Please design the marker that goes three times into each white wheel cap of our outdoor patrol robot, so that people can see from a distance whether a wheel is turning.

Heights are from the cap's rim plane, radii from the wheel axis. The cap's face runs from radius 36, height 13.5, to radius 76, height 12, bends there with a 5 mm radius, and falls to radius 89.7, height 3.5. Each marker has a recess 0.8 mm deep below that face, 29.6 mm wide, from radius 52.7 to 88.8, with 5.3 mm corners at its inner end. The marker has to show from the side too, but must stay below the cap's centre, at height 17.

It carries no load beyond brushing against grass and kerbs. It sees rain and full sun. We need 1,800 a year.

The marker must fill a curved recess, stand out from it and keep its colour in the sun. I mould it in dark grey ASA, which contrasts with the white cap and weathers well; 1,800 identical curved pieces a year suit a small mould, gated at the inner end.

In plan it is 29 mm wide and runs from radius 53 to 88.5, with 5 mm inner corners. That leaves 0.3 mm of play all round in the recess. Both faces follow the cap, over the bend and down the shoulder, so the wall stays about 1.9 mm thick: 0.7 mm sunk and 1.2 mm proud. The proud edge makes it visible from the side, and its highest point, about 14 mm, stays below the cap's centre.

It is bonded in. The underside stops 0.1 mm short of the recess floor to leave room for the adhesive, so it needs no clips or holes.

CAD program (build123d, mm):

```python
"""Tab. The wheel axis is z, pointing out of the wheel, and the cap's rim plane lies at z = 42."""

from build123d import *

GLUE = 0.1
CAP_R = 90
CAP_Z = 42
CAP_FLAT_R = 76
CAP_FLAT_Z = 54
CAP_BOSS_R = 36
CAP_TOP = 59
TAB_W, TAB_R, TAB_SUNK, TAB_PROUD = 29, 53, 0.8, 1.2


def outline(corners, plane=Plane.XY):
    """A sketch through corners (u, v) or (u, v, radius)."""
    with BuildSketch(plane) as sketch:
        with BuildLine():
            Polyline(*[c[:2] for c in corners], close=True)
        make_face()
        for c in corners:
            if len(c) > 2:
                fillet(sketch.vertices().sort_by_distance((*c[:2], 0))[0], c[2])
    return sketch.sketch


def spin(corners, mode=Mode.ADD):
    """Revolves corners (r, z) about the z axis."""
    revolve(outline(corners, Plane.XZ), Axis.Z, mode=mode)


def cap_dome(lift):
    """All that lies under the cap's outer face, moved out by lift."""
    with BuildPart() as dome:
        spin([(0, CAP_Z), (CAP_R + lift, CAP_Z), (CAP_R - 0.3 + lift, CAP_Z + 3.5 + 0.55 * lift), (CAP_FLAT_R + 0.3 * lift, CAP_FLAT_Z + lift, 5 + lift),
              (CAP_BOSS_R + 0.7 * lift, CAP_FLAT_Z + 1.5 + lift), (CAP_BOSS_R - 1.5 + 0.7 * lift, CAP_TOP + lift), (0, CAP_TOP + lift)])
    return dome.part


def tab_patch(play, count=1):
    """The outline of count tabs, as prisms along the axle."""
    with BuildPart() as patch:
        with BuildSketch(Plane.XY.offset(CAP_Z - 1)):
            with PolarLocations(TAB_R + 30, count):
                RectangleRounded(60 + 2 * play, TAB_W + 2 * play, 5 + play)
            Circle(CAP_R - 1.5 + play, mode=Mode.INTERSECT)
        extrude(amount=CAP_TOP - CAP_Z + 3)
    return patch.part


with BuildPart() as tab:
    add(cap_dome(TAB_PROUD))
    add(cap_dome(GLUE - TAB_SUNK), mode=Mode.SUBTRACT)
    add(tab_patch(0), mode=Mode.INTERSECT)

result = tab.part
```
